Each leg of a posable toy robot hangs from the pelvis by a short link, which ends at the knee. The same link serves left and right: 400,000 a year.

Datum: the centre of the hip joint.

1. Pelvis: a round socket, 7.74 mm across, that closes in two halves. Its opening is at most 6.2 mm wide, and an O-ring of 4 × 1.2 mm presses from above. The leg swings ±80° and turns freely. It splays by 40° through a notch 4.0 mm wide.
2. Knee: the axis runs sideways, 12.2 mm below the datum. The shin has a 3.8 mm pivot between cheeks 4.6 mm apart, in a round room of 4.9 mm radius. A second O-ring presses on one side. The link leaves through a slot 4.6 mm wide and swings ±60°. There the slot's ends stop it, 1.92 mm from its centre line.
3. The leg must withstand a pull of 90 N and a torque of 0.34 N·m.

To swing the full 60° between the ends of the knee's slot, the stem must be less than 2 × 1.92 = 3.84 mm thick, so I make it 3.8 mm and look for a material that can stand it. The pull is mild: 90 / 11.3 = 8 MPa. The torque isn't: 340 N·mm on a section modulus of 5.4 mm³ gives 63 MPa in bending. ABS would have next to nothing left, so the thigh is moulded in glass-filled nylon.

A 7.6 mm ball fills the socket and can't pass its 6.2 mm opening. Left solid, it would sink as it cools and lose its roundness. Cores of 2.8 mm from both sides leave a 1 mm web in the middle.

The knee eye is 9.6 mm across and 4.5 mm wide. Its 4.0 mm bore leaves 2.8 mm of wall round the pivot, and the O-ring bears on its flat face. A flat, 0.3 mm deep under the eye, takes the gate where its scar touches nothing.

The model, in CadQuery:

```python
"""Thigh."""

import math
import cadquery as cq

HIP_Z = 29
KNEE_Z = 16.8
CORE_DRAFT = 2
PLAY = 0.1  # a side, between mouldings
LEG_BALL_D = 7.6
BALL_CORE_D = 2.2
STEM_D = 3.8
GATE_FLAT = 0.3  # sinks a gate's scar below a face that runs
KNEE_EYE_R = 4.8
KNEE_EYE_W = 4.5
KNEE_PIVOT_D = 3.8


def slope(degrees):
    return math.tan(math.radians(degrees))


def cored_ball(d, core_d):
    """A ball that is cored from both halves of its mould."""
    start, end, r = 0.5, d, core_d / 2
    core = (
        cq.Workplane("XY")
        .polyline([(start, 0), (start, r), (end, r + (end - start) * slope(CORE_DRAFT)), (end, 0)])
        .close()
        .revolve(360, (0, 0, 0), (1, 0, 0))
    )
    return cq.Workplane("YZ").sphere(d / 2).cut(core).cut(core.mirror("YZ"))


def make_thigh():
    """The hip is its origin."""
    knee, w = KNEE_Z - HIP_Z, KNEE_EYE_W / 2
    bore = KNEE_PIVOT_D / 2 + PLAY
    stem = cq.Workplane("XY", origin=(0, 0, -2)).circle(STEM_D / 2).extrude(knee + 4 + 2)
    eye = (
        cq.Workplane("XY", origin=(0, 0, knee))
        .polyline([(-w, bore), (-w, KNEE_EYE_R - 0.1), (0, KNEE_EYE_R), (w, KNEE_EYE_R - 0.1), (w, bore)])
        .close()
        .revolve(360, (0, 0, 0), (1, 0, 0))
    )
    below = cq.Workplane("XY", origin=(0, 0, knee - KNEE_EYE_R + GATE_FLAT)).rect(20, 20).extrude(-5)
    return cored_ball(LEG_BALL_D, BALL_CORE_D + 0.6).union(stem).union(eye).cut(below)


result = make_thigh()
```
